When a relay's coil is switched off, magnetism left in its unannealed steel can hold the armature against the core, so this part must keep the two 0.15 mm apart when closed. The armature is 1.9 mm thick and has a 2 mm hole 17.6 mm from its hinge; the core's flat pole, 10 mm across, is centred 13.5 mm from the hinge, and the armature shuts parallel to it, up to 100,000 times. Above the armature a live 250 V blade passes at 2.6 mm and needs 1.5 mm of air; 200,000 relays a year take one each.

Only a non-magnetic stop works here: a steel one would carry the flux across the gap it is meant to keep. The part is a brass rivet, cold headed from wire and set in the armature's hole, so it needs no adhesive that could shift the gap.

On the pole side its head is 0.15 mm thick, and that thickness is the gap. It is 2.8 mm across, wider than the 2 mm shank, so that it cannot be driven up into the hole by repeated closing. Most of it lands on the pole's flat face, near the edge farthest from the hinge.

The shank fills the 1.9 mm of steel. The upper head is also 2.8 mm across but 0.4 mm high, since nothing limits it to 0.15 mm there. It leaves 2.6 − 0.4 = 2.2 mm of air below the live blade.

The part in OpenSCAD (millimetres):

```openscad
// Residual rivet. It keeps the armature off the pole, so that leftover magnetism can't hold it.

$fn = 96;

ARM_T = 1.9;
PIP_D = 2;
PIP_HEAD_D = 2.8;
PIP_HEAD_H = 0.4;
RESIDUAL = 0.15;

rotate_extrude()
    polygon([
        [0, -RESIDUAL],
        [PIP_HEAD_D / 2, -RESIDUAL],
        [PIP_HEAD_D / 2, 0],
        [PIP_D / 2, 0],
        [PIP_D / 2, ARM_T],
        [PIP_HEAD_D / 2, ARM_T],
        [PIP_HEAD_D / 2, ARM_T + PIP_HEAD_H],
        [0, ARM_T + PIP_HEAD_H]
    ]);
```
